- Fixed pin on which a small bronze pinion turns, beside a geared spindle of a sealed robot joint.
- Depths run inward from the housing's outer face.
- Housing: a reamed 6.02 mm bore from the face to 30 mm deep, open at both ends, with a 0.8 mm lead-in at the face.
- Pinion: bore 6.03 mm, from 31.5 to 38 mm deep. The motor's shaft ends at 38 mm and turns.
- A collar of 48 mm diameter lies on the outer face. Its axis is 22.8 mm from the pin's, so it covers the bore only partly.
- Tooth force on the pinion: 466 N at peak, centred 35.5 mm deep.
- Alkaline liquid outside, grease inside.
- Quantity: 24 a year.

The pin works as a short cantilever. The tooth force acts 5.5 mm beyond the wall, so 466 N bends it with 2.6 N m, or 121 MPa on a 6 mm diameter. Ground 316 bar carries that, resists the liquid, and needs only grooving, parting off and chamfering.

It is 37.7 mm long, which leaves 0.3 mm to the turning motor shaft. The collar on one side and that shaft on the other keep it in place, so it needs no head or clip.

The collar's edge leaves part of the bore uncovered, so the pin must seal it. A groove 2 mm wide, 5 to 7 mm deep in the bore, takes an O-ring of 1.5 mm cord. It lies far from the bent section, where its 3.7 mm core does no harm.

The model, in FreeCAD:

```python
"""Pinion pin. From ground bar; it lies between the seal collar and the motor's shaft.
z = 0 is the housing's outer face, and z points outward, so depths are negative."""

import FreeCAD as App
import Part
from FreeCAD import Vector

GROOVE_W = 2
GROOVE_DEEP = 1.15
MOTOR_22 = (22, 28, 30, 6, 6, 16, 10, 17, 2.5)
BULKHEAD_Z = -48
BULKHEAD_T = 6
PINION_PIN = 6


def half_section(outer):
    """Half of a round piece from points (diameter, z), rising in z. A third number is a chamfer."""
    path = [*outer, (0, outer[-1][1]), (0, outer[0][1])]
    points = []
    for k, p in enumerate(path):
        here = Vector(p[0] / 2, 0, p[1])
        if len(p) > 2:
            for q in (path[k - 1], path[(k + 1) % len(path)]):
                points.append(here + (Vector(q[0] / 2, 0, q[1]) - here).normalize() * p[2])
        else:
            points.append(here)
    return Part.Face(Part.makePolygon(points + [points[0]]))


def turned(outer):
    """The lathe's part of a piece."""
    return half_section(outer).revolve(Vector(0, 0, 0), Vector(0, 0, 1), 360)


def gland_groove(d, z):
    """Points of a radial O-ring groove that begins at z."""
    return [(d, z), (d - 2 * GROOVE_DEEP, z), (d - 2 * GROOVE_DEEP, z + GROOVE_W), (d, z + GROOVE_W)]


SHAFT_END = BULKHEAD_Z - BULKHEAD_T + MOTOR_22[5]
PINION_SEAL_Z = -7

pin = turned([(PINION_PIN, SHAFT_END + 0.3, 0.5), *gland_groove(PINION_PIN, PINION_SEAL_Z), (PINION_PIN, 0, 0.3)])

result = pin
Part.show(result)
```
